A paddle hub swings a quarter turn on two sealed 6002 bearings (bore 15 mm), some ten times a minute. You are designing the fixed axle that the inner rings sit on.

The axle stands between two steel cheeks, 10 mm thick, whose inner faces are 108 mm apart. Each has a 9 mm hole on the axis. Bearings, a spacer between them and a sleeve at each end fill the 108 mm exactly, and the whole stack must be clamped tight between the cheeks. An air cylinder loads the hub with up to 480 N, 32 mm from one cheek. The axle must slide into the bearings by hand. Dusty, dry air. 120 a year.

The bearing bore fixes the diameter at 15 mm. At the load the bending moment is 480 x 32 x 76 / 108 = 10.8 N m, or 33 MPa in a 15 mm bar. C45 is ample, and as the axle doesn't turn in its rings it needs no hardening.

The length matters more. The axle is 107.6 mm, so each end stops 0.2 mm inside the stack. Screws through the cheeks then pull on the sleeves and inner rings. At a full 108 mm or more they could tighten against the axle and leave the stack loose.

Both ends are faced, chamfered 0.5 mm and tapped M8, 18 mm deep, to suit the 9 mm holes. The bar is ground centreless to 15 f6, which is 14.973 to 14.984 mm. A 6002's bore is 14.992 to 15.000 mm, so the bearings always slide on by hand, and the clamped stack keeps their rings from creeping. The bar is left bare, as the air is dry.

The model, in CadQuery:

```python
"""Folder axle."""

import cadquery as cq

HUB_L = 60
AXLE_D = 15
SLEEVE_L = 24
END_FLOAT = 0.2
PITCH = {3: 0.5, 4: 0.7, 5: 0.8, 6: 1, 8: 1.25, 10: 1.5, 20: 2.5}


def thread_cutter(d, depth):
    core, floor = round(d - PITCH[d], 1), depth + 2.5 * PITCH[d]
    return (
        cq.Workplane("XZ")
        .polyline([
            (0, 0),
            (d / 2, 0),
            (d / 2, -depth),
            (core / 2, -depth),
            (core / 2, -floor),
            (0, -floor - 0.3 * core),
        ])
        .close()
        .revolve(360, (0, 0, 0), (0, 1, 0))
    )


def rod(d, length, edge=0.5):
    return cq.Workplane("XY").circle(d / 2).extrude(length).edges("%CIRCLE").chamfer(edge)


def axle(length, d=AXLE_D, thread=8, depth=18):
    """A round bar, tapped in both ends."""
    cutter = thread_cutter(thread, depth)
    return (
        rod(d, length)
        .cut(cutter.translate((0, 0, length)))
        .cut(cutter.mirror("XY"))
    )


result = axle(HUB_L + 2 * SLEEVE_L - 2 * END_FLOAT)
```
